At the end of its outward stroke, an air slide's piston unit needs a soft stop against the front cover. The stop travels on a 7.92 mm rod inside a 16 mm bore, backed by a flat 15.4 mm flange, and meets the cover's flat nose, which is 14 mm across with an 8 mm hole, both edges broken by 0.3 mm. A pair of them catches 0.47 kg at 0.5 m/s, then each holds 201 N at 10 bar; it must stay against its flange on the way back, let air reach the piston for the return, and take no more than 3 mm along the rod, in 40,000 pieces a year.

A plain moulded TPU ring does this: 13 mm outside, 7.7 mm inside and 2 mm thick. The hole is 0.22 mm smaller than the rod, so the ring grips and travels with it without a groove or glue.

Both edges on the cover side have a 0.4 mm radius; the back is flat against the flange. Against the cover's nose, the contact runs from 8.6 to 12.2 mm across, or 59 mm². Holding 201 N there gives 3.4 MPa.

The ring stays well inside the 16 mm bore, so air can pass round it. Even if its face seals on the cover, 84 of the 151 mm² on the rod side feel the pressure at once. The return therefore starts with just over half its force, and the rest follows as the ring lifts.

CAD program (FreeCAD, mm):

```python
"""Front bumper. Z from the face that meets the cover."""

import FreeCAD as App
import Part
from FreeCAD import Vector

FRONT_BUMPER_D = 13
FRONT_BUMPER_T = 2
FRONT_BUMPER_HOLE = 7.7  # grips the rod
BUMPER_EDGE_R = 0.4


bumper = Part.makeCylinder(FRONT_BUMPER_D / 2, FRONT_BUMPER_T)
bumper = bumper.cut(Part.makeCylinder(FRONT_BUMPER_HOLE / 2, FRONT_BUMPER_T + 2, Vector(0, 0, -1)))
rims = [e for e in bumper.Edges if abs(e.CenterOfMass.z) < 1e-4]
bumper = bumper.makeFillet(BUMPER_EDGE_R, rims)

result = bumper
Part.show(result)
```
